Inside the upright handle of a pallet truck, a finger lever at the top must pull a release chain at the bottom. The handle is a tube, 36 mm square inside. The lever offers a shoulder of 5.5 mm diameter and 4 mm length, 14 mm from its pivot; in use this point rises by 10.7 mm and wanders about 1 mm sideways. A fixed 4 mm spring pin, 4.4 to 4.6 mm across before it is driven in, crosses the tube 544 mm below the shoulder's lowest position and can serve as a guide. The chain has 2 mm links and should start within 50 mm below that pin. A firm pull on the lever puts 270 N on the part. It goes in from below, works dry, and is made 150 times a year.

The force is a pure pull, so a slim flat bar will do: 10 by 3 mm, 582 mm long, cut by laser with its holes in one pass. Round rod would need flattened or bent ends to join the lever and the chain.

The upper hole is 5.7 mm and turns on the shoulder; the 3 mm thickness leaves 1 mm free under the screw's head. This is the weakest section. Its two sides together are 4.3 mm wide, and 270 N gives 21 MPa.

Near the lower end a slot runs on the guide pin. It lets the pin travel from 541 to 558 mm below the upper hole, while the lever uses 544 to 555, so about 3 mm stays free at either end. It is 5 mm wide, because between the tube's walls the spring pin opens again towards its free 4.4 to 4.6 mm: in a slot of 4.4 mm it could grip the bar, and here at least 0.4 mm stays free. The slot's two sides together are 5 mm, still more than at the upper hole, and the bar can lean about the round pin as the lever's eye wanders. The chain closes through a 4 mm hole 12 mm below the slot's last pin position. Zinc plating protects the S235.

CAD program (build123d, mm):

```python
"""Release rod. A flat bar that hangs from the finger lever, at its origin; a pin guides its lower end, and the chain is closed through its last hole."""

from build123d import *

SLIP = 0.2  # a laser-cut hole or slot over what is welded or located in it
PULL_SCREW = (5.5, 4, 8.5, 2.4, 6)
PULL_W, PULL_T, PULL_L, PULL_END, PULL_HOLE, PULL_SLOT = 10, 3, 570, 6, 4, (541, 558)  # the release rod; its slot and the chain's hole count from its eye
PULL_SLOT_W = 5  # the 4 mm spring pin in that slot opens to as much as 4.6 mm between the tube's walls
CUT = Mode.SUBTRACT

with BuildPart() as part:
    with BuildSketch(Plane.XZ):
        with Locations((0, -PULL_L / 2)):
            Rectangle(PULL_W, PULL_L + 2 * PULL_END)
        Circle((PULL_SCREW[0] + SLIP) / 2, mode=CUT)
        with Locations((0, -sum(PULL_SLOT) / 2)):
            SlotCenterToCenter(PULL_SLOT[1] - PULL_SLOT[0], PULL_SLOT_W, rotation=90, mode=CUT)
        with Locations((0, -PULL_L)):
            Circle(PULL_HOLE / 2, mode=CUT)
    extrude(amount=PULL_T / 2, both=True)

result = part.part
```
